A vehicle's battery slides in from the rear. This door closes the opening and keeps the pack from sliding back. Datum: the middle of the opening.

- Opening: 208 mm wide, 160 mm high, in a flat wall. M4 threads lie round it at 224 × 130 mm.
- The pack's end is 28 mm inside the wall's outer face.
- A rubber buffer, 30 mm across and 30 mm long, with an M5 thread in its end, sits between door and pack. Squeezed by 2 mm it pushes with about 100 N.
- Beside the opening, button recesses begin at 127 mm either side. A bumper's top lies 88 mm below the datum.
- A fitter must open it with one hand tool per screw size and no force.
- 300 a year, indoors, painted to match.

The door lies flat on the wall, so it needs no hinge or fold: a 2 mm DC01 sheet, laser-cut to 240 × 172 mm with 8 mm corners. It overlaps the opening by 16 mm at the sides and 6 mm above and below. That keeps it 7 mm from the button recesses and 2 mm above the bumper.

Four 4.5 mm holes match the wall's M4 threads. A 5.5 mm hole in the middle takes the buffer's M5 screw, so the buffer comes away with the door and can't be forgotten.

Because the buffer is 2 mm longer than the space, closing the door clamps the pack. Taken as a beam between the screws, the sheet sees 100 × 224/4 ÷ 111 = 50 MPa. It would bow by up to 1 mm, which relaxes the buffer somewhat. I accept that, since the pack has little reason to move backwards.

The model, in CadQuery:

```python
"""Battery door."""

import cadquery as cq

SKIN = 2
CLEAR = {2.5: 2.9, 3: 3.4, 4: 4.5, 5: 5.5, 6: 6.6, 8: 9}
DOOR = (240, 172)
DOOR_SCREWS = (224, 130)


door = (
    cq.Workplane("XY")
    .box(*DOOR, SKIN, centered=(True, True, False))
    .edges("|Z")
    .fillet(8)
    .faces(">Z")
    .workplane()
    .rarray(*DOOR_SCREWS, 2, 2)
    .hole(CLEAR[4])
    .faces(">Z")
    .workplane()
    .hole(CLEAR[5])
)

result = door
```
